The outer ring of a servo motor's stator is a stack 90 mm high. It closes the magnetic path behind twelve wound teeth. Design one sheet of it; about 5 million are needed a year. Radii are from the motor's axis.

- Teeth: every 30° from 0°, 7.6 mm wide, with flat tips at 42.4 mm, whose corners are chamfered by 0.3 mm. They are pushed in along the axis and bonded.
- Coil formers between the teeth end in flat faces at 41.34 mm.
- Housing: aluminium, bore 93 H6. It must grip the stack up to 130 °C.
- A 4 mm key in the housing sets the angle at 60°; its inner face is at 45.3 mm.
- The field alternates at 250 Hz at rated speed and 417 Hz at top speed.

At up to 417 Hz thick sheet would heat up, so I use 0.35 mm M270-35A, stamped and given an insulating coat.

The outside is 93.15 mm. In the largest H6 bore 0.128 mm of interference remains, which the aluminium outgrows only after 0.128 / (93 × 11.7e-6) = 118 K, near 137 °C.

Inside are twelve flats at 41.4 mm, which just clear the coil formers. Each has a seat about 1 mm deep for a tooth, with 0.02 mm of play all round for the adhesive. Between teeth the ring is about 3.7 mm thick. Half of a tooth's flux passes there, and half of 7.6 mm is 3.8 mm, so ring and tooth work at about the same flux density.

The key's notch is 4.1 mm wide and lies on a tooth's centre line, where the flux divides and the thinner ring matters least.

The model, in FreeCAD:

```python
"""Yoke lamination."""

import FreeCAD as App
import Part
from FreeCAD import Vector
from math import radians, sin, sqrt, tan

BORE_D = 93
STATOR_KEY = (4, 14)
STATOR_KEY_Y = 45.3
TEETH, FIRST_TOOTH = 12, 30
SHEET = 0.35
STATOR_SHRINK = 0.15  # in an H6 bore at least 0.128, which the housing outgrows at 137 C
STATOR_D = BORE_D + STATOR_SHRINK
TOOTH_W = 7.6
YOKE_AT = 41.4
TOOTH_TIP = 42.4
SEAT_PLAY = 0.02
PUNCH_R = 0.2
SLOT_R = 1


def turn(point, angle):
    turned = App.Rotation(Vector(0, 0, 1), angle).multVec(Vector(point[0], point[1], 0))
    return (turned.x, turned.y)


def rounded_outline(corners):
    """A face from corners (x, y) or (x, y, radius)."""
    points = [Vector(c[0], c[1], 0) for c in corners]
    bends = []  # where the outline enters, rounds and leaves each corner
    for i, corner in enumerate(corners):
        p = points[i]
        if len(corner) < 3:
            bends.append((p, p, p))
            continue
        radius = corner[2]
        back = (points[i - 1] - p).normalize()
        ahead = (points[(i + 1) % len(points)] - p).normalize()
        half = back.getAngle(ahead) / 2
        reach = radius / tan(half)
        inward = (back + ahead).normalize()
        middle = p + inward * (radius / sin(half) - radius)
        bends.append((p + back * reach, middle, p + ahead * reach))
    edges = []
    for i, (start, middle, end) in enumerate(bends):
        edges.append(Part.LineSegment(bends[i - 1][2], start).toShape())
        if len(corners[i]) > 2:
            edges.append(Part.Arc(start, middle, end).toShape())
    return Part.Face(Part.Wire(edges))


HALF_PITCH = 180 / TEETH


def mirrored(side):
    """A whole outline from its corners on one side of the x axis."""
    return [(c[0], -c[1], *c[2:]) for c in side] + side[::-1]


def yoke_corners():
    """The opening of the yoke: twelve flats behind the bobbins, each with a seat for its tooth."""
    seat = TOOTH_W / 2 + SEAT_PLAY
    flat = [*mirrored([(YOKE_AT, seat), (TOOTH_TIP + SEAT_PLAY, seat, PUNCH_R)]), (YOKE_AT, YOKE_AT * tan(radians(HALF_PITCH)), SLOT_R)]
    return [(*turn(c[:2], 360 * k / TEETH), *c[2:]) for k in range(TEETH) for c in flat]


NOTCH_W = STATOR_KEY[0] + 0.1
NOTCH_MOUTH = sqrt((STATOR_D / 2) ** 2 - (NOTCH_W / 2) ** 2)  # where the notch meets the rim
KEY_NOTCH = [Vector(*turn((r, way * NOTCH_W / 2), 90 - FIRST_TOOTH), 0) for r, way in ((NOTCH_MOUTH, -1), (STATOR_KEY_Y, -1), (STATOR_KEY_Y, 1), (NOTCH_MOUTH, 1))]

opposite = Vector(*turn((-STATOR_D / 2, 0), 90 - FIRST_TOOTH), 0)
rim = Part.Arc(KEY_NOTCH[-1], opposite, KEY_NOTCH[0]).toShape()
disc = Part.Face(Part.Wire([rim] + Part.makePolygon(KEY_NOTCH).Edges))

lamination = disc.extrude(Vector(0, 0, SHEET))
lamination = lamination.cut(rounded_outline(yoke_corners()).extrude(Vector(0, 0, SHEET)))

result = lamination
Part.show(result)
```
